- Holds the air behind a 36 mm loudspeaker in the side of a talking robot: at least 25 cm³, before the speaker goes in.
- Datum: distances out from the robot's axis, heights above the table, in mm.
- Speaker baffle: closes the front at 49 out; 40.6 wide, 15.5 to 70.3 high, corner radii 4 below and 13 above; locating lip 1.7 inside its edge.
- Base: seats at height 8, 42.3 out, 10.5 either side of the middle; 2.2 screws come from below.
- Grille: bosses for 2.2 screws on the middle at heights 12.3 and 73.3; their ends stand 46.5 out.
- Battery: to 34 out and 27.8 high. Circuit board above it: to 30.5 out; speaker socket 13 off the middle.
- Chassis edge: 41 out, 76 to 78 high; shell wall 51.5 out there. A hand's 37 N squeeze must pass between them.
- The far side is the same, half a turn round. 20,000 a year.

The air has to fit between baffle and battery, so the box fills that gap. Its back stands 31.2 mm out, clear of the board, and steps to 34.6 mm below a height of 28.6 mm, to pass the battery. With 1.6 mm walls that leaves about 28 cm³.

It is moulded in ABS, open at the front, so one core forms the inside. The baffle is glued on, which also seals the joint. The lead leaves by a 2.4 mm hole in line with its socket.

Strips 2 mm thick above and below the box take the grille's screws from behind. Two blocks on the lower strip stand on the base and take its screws.

At the top, two ribs about 1.6 mm thick fill the space from chassis to shell, with 0.1 to 0.2 mm to spare at each end. A 37 N squeeze on their 1.6 mm high contact with the chassis gives about 8 MPa. Since the far side is the same after half a turn, one mould serves both.

CAD program (CadQuery, mm):

```python
"""Speaker box. Stands on two feet; at the top, two props lie between the edge of the chassis and the wall of the shell, and take a hand's grip on the grille."""

import math
import cadquery as cq

X, Y = cq.Vector(1, 0, 0), cq.Vector(0, 1, 0)
SIDES = (1, -1)
DRAFT = 0.6
WALL = 2
BOSS, PILOT, CLEAR = 4.4, 1.7, 2.5  # for 2.2 screws

GRILLE_Z = 49
GRILLE_BOSSES = (12.3, 73.3)  # heights
BOX_BACK, BOX_STEP, BOX_FRONT, BOX_RIM, BOX_WALL = 31.2, (34.6, 28.6), 46.5, 49, 1.6
BOX_HALF, BOX_LOW, BOX_HIGH, BOX_CORNERS, BOX_PROPS = 20.3, 15.5, 70.3, (4, 13), 5
BOX_FOOT_Z, BOX_FEET = 8, [(42.3, 10.5), (42.3, -10.5)]
BOX_LEAD_Y = -13  # the lead's hole is sealed with the glue that holds the speaker
DECK_Z, DECK_EDGE = 76, 41


def slope(length, draft=DRAFT):
    return length * math.tan(math.radians(draft))


def pilot(at, way, d, length):
    """A cored hole in which a screw forms its thread."""
    r = (d + 0.06) / 2
    return cq.Solid.makeCone(r, r - slope(length, 0.53), length, cq.Vector(*at), cq.Vector(*way))


def rib(at, way, across, width, thick, length, draft=DRAFT):
    """A drafted rib, width by thick at its root."""
    less = 2 * slope(length, draft)
    return (
        cq.Workplane(cq.Plane(at, across, way))
        .rect(width, thick)
        .workplane(offset=length)
        .rect(width - less, thick - less)
        .loft(ruled=True)
    )


def box_outline(less):
    return (
        cq.Sketch()
        .rect(2 * (BOX_HALF - less), BOX_HIGH - BOX_LOW - 2 * less)
        .vertices("<Y")
        .fillet(BOX_CORNERS[0] - less)
        .reset()
        .vertices(">Y")
        .fillet(BOX_CORNERS[1] - less)
        .reset()
    )


def box_prism(start, end, inset=0.0, draft=0.0):
    """The outline of a speaker box, drawn along x from start to end; it narrows by the draft."""
    far = box_outline(inset + slope(abs(end - start), draft))
    return (
        cq.Workplane("YZ", origin=(start, 0, (BOX_LOW + BOX_HIGH) / 2))
        .placeSketch(box_outline(inset), far.moved(cq.Location(cq.Vector(0, 0, end - start))))
        .loft(ruled=True)
    )


def box_step(inset=0.0):
    x, z = BOX_STEP
    return rib((x + inset, 0, z + inset - 30), -X, Y, 60, 60, 10, -1)


def box_room():
    return box_prism(BOX_RIM, BOX_BACK + BOX_WALL, BOX_WALL, DRAFT).cut(box_step(BOX_WALL))


top = DECK_Z + WALL + 0.6
deck, wall = DECK_EDGE + 0.1, 51.4

box = box_prism(BOX_FRONT, BOX_BACK, 0, DRAFT).cut(box_step()).union(box_prism(BOX_FRONT, BOX_RIM))

plates = (
    cq.Workplane("YZ", origin=(BOX_FRONT, 0, 0))
    .moveTo(0, BOX_HIGH - 1)
    .rect(2 * BOX_PROPS, DECK_Z - BOX_HIGH + 1, centered=(True, False))
    .moveTo(0, BOX_FOOT_Z)
    .rect(26, BOX_LOW - BOX_FOOT_Z + 1, centered=(True, False))
    .pushPoints([(0, z) for z in GRILLE_BOSSES])
    .circle(CLEAR / 2)
    .extrude(-WALL)
)
box = box.union(plates)

for x, y in BOX_FEET:
    box = box.union(rib((BOX_FRONT - WALL, y, BOX_FOOT_Z + 4.25), -X, Y, BOSS, 8.5, BOSS))

profile = (
    cq.Workplane("XZ", origin=(0, 10, 0))
    .polyline([
        (deck, BOX_HIGH - 1),
        (BOX_RIM - 0.3, BOX_HIGH - 1),
        (BOX_RIM - 0.3, BOX_HIGH + 0.5),
        (wall, BOX_HIGH + 3),
        (wall, top - 1),
        (wall - 0.8, top),
        (deck + 0.8, top),
        (deck, top - 1),
    ])
    .close()
    .extrude(20)
)
for s in SIDES:
    for way in (X, -X):
        box = box.union(profile.intersect(rib((BOX_FRONT, s * BOX_PROPS, DECK_Z), way, Y, BOX_WALL, 30, 8)))

for x, y in BOX_FEET:
    box = box.cut(cq.Workplane(obj=pilot((x, y, BOX_FOOT_Z), (0, 0, 1), PILOT, 6)))

lead = cq.Workplane("YZ", origin=(BOX_BACK, BOX_LEAD_Y, GRILLE_Z)).circle(2.4 / 2).extrude(3)
box = box.cut(box_room()).cut(lead)

result = box
```
